- Covers the upper end of a load cell behind a child's foot plate, and guides its lead out.
- Datum: a point on the flat steel back of the foot plate; x sideways, y towards the toes, z away from the plate.
- The cell is 24 mm wide and 9 mm thick, and ends at y = 17. On it lies a steel carrier, 5 mm thick. The carrier is 36 mm wide up to y = 5, then 24 mm, and comes in from below.
- The carrier moves slightly under load and must not be touched.
- Two 2.9 mm tapping screws come through the plate at (±16.5, 13) and reach 6 mm beyond it.
- A 3 mm lead arrives from below on the −x side. From the cover on it is 1.5 mm thick, and must turn in and reach the cell's side at (−12, 6.5).
- Room: a steel sheet slides past at z = 17.8.
- Knocks and disinfectant; no working load.
- 200 a year.

The part is a thin box with a bent cable way in its side. A mould would need slides for that, which 200 a year won't repay, so it is printed in black nylon powder.

Depth is the tight dimension. Cell and carrier reach z = 14. With 0.6 mm of air and a 1.8 mm roof the box is 16.4 mm deep, which leaves 1.4 mm to the passing sheet.

- **Outline:** 44 × 42 mm, with rounded edges.
- **Lower wall:** an opening of 37.5 × 14.6 mm lets the carrier through without contact.
- **Screws:** two 8 mm square posts stand beside the carrier's narrow end, 0.5 mm clear of it. Their 2.4 mm pilot holes are 10 mm deep.
- **Lead:** a block on the −x side holds two 4 mm bores that meet at a right angle. The lead comes up, turns and enters, so a pull bears on the corner first. The corner alone doesn't hold it: at a friction of 0.3, some 60% of the pull still reaches the cell. Both bores are therefore filled with elastic adhesive round the lead. It grips 12 mm of the 1.5 mm lead, or 55 mm², and at a cautious 0.5 N/mm² holds some 28 N. It gives a little under a pull, so the lead is left 1 mm slack inside, bowed towards the plate. The adhesive is a paste that doesn't run, pressed in from below with the cover screwed on. None may reach the carrier, which begins 2.2 mm beyond the inner mouth; the gap beside the cell lets one look. A new cell then needs a new cover.

CAD program (CadQuery, mm):

```python
"""Sensor cover. The black block over the load cell, with the outlet for the white lead on its -x side."""

import cadquery as cq

CELL_T = 9
CARRIER_W = 36
CARRIER_THIN = 5
SENSOR_AT, SENSOR_COVER, SENSOR_WALL, SENSOR_SCREW = 85, (44, 42, 16.4), 1.8, (13, 16.5)
LOW = (True, True, False)

SENSOR_SCREWS = [(SENSOR_AT + SENSOR_SCREW[0], side * SENSOR_SCREW[1]) for side in (-1, 1)]

wide, high, deep = SENSOR_COVER
screws = [(y, w - SENSOR_AT) for w, y in SENSOR_SCREWS]

outlet = (
    cq.Workplane("XY", origin=(-wide / 2, 8, 3))
    .rect(20, 12)
    .extrude(deep - 4.5)
    .edges("|Z")
    .fillet(3)
)
cavity = (
    cq.Workplane("XY")
    .rect(wide - 2 * SENSOR_WALL, high - 2 * SENSOR_WALL)
    .extrude(deep - SENSOR_WALL)
    .edges("|Z")
    .fillet(2)
    .cut(cq.Workplane("XY").pushPoints(screws).rect(8, 8).extrude(deep))
)
carrier = cq.Workplane("XY", origin=(0, -high / 2, 0)).box(
    CARRIER_W + 1.5, 3 * SENSOR_WALL, CELL_T + CARRIER_THIN + 0.6, centered=LOW
)

cover = (
    cq.Workplane("XY")
    .rect(wide, high)
    .extrude(deep)
    .edges("|Z")
    .fillet(4)
    .faces(">Z")
    .edges()
    .fillet(2)
    .union(outlet)
    .cut(cavity)
    .cut(carrier)
    .cut(cq.Workplane("XY").pushPoints(screws).circle(2.4 / 2).extrude(10))
)

# The lead's way; both bores are filled with elastic adhesive round it
cover = cover.cut(
    cq.Workplane("XZ", origin=(-wide / 2 - 5.5, 0, 9)).circle(4 / 2).extrude(-8)
).cut(
    cq.Workplane("YZ", origin=(-wide / 2 - 7, 6.5, 9)).circle(4 / 2).extrude(10)
)

result = cover
```
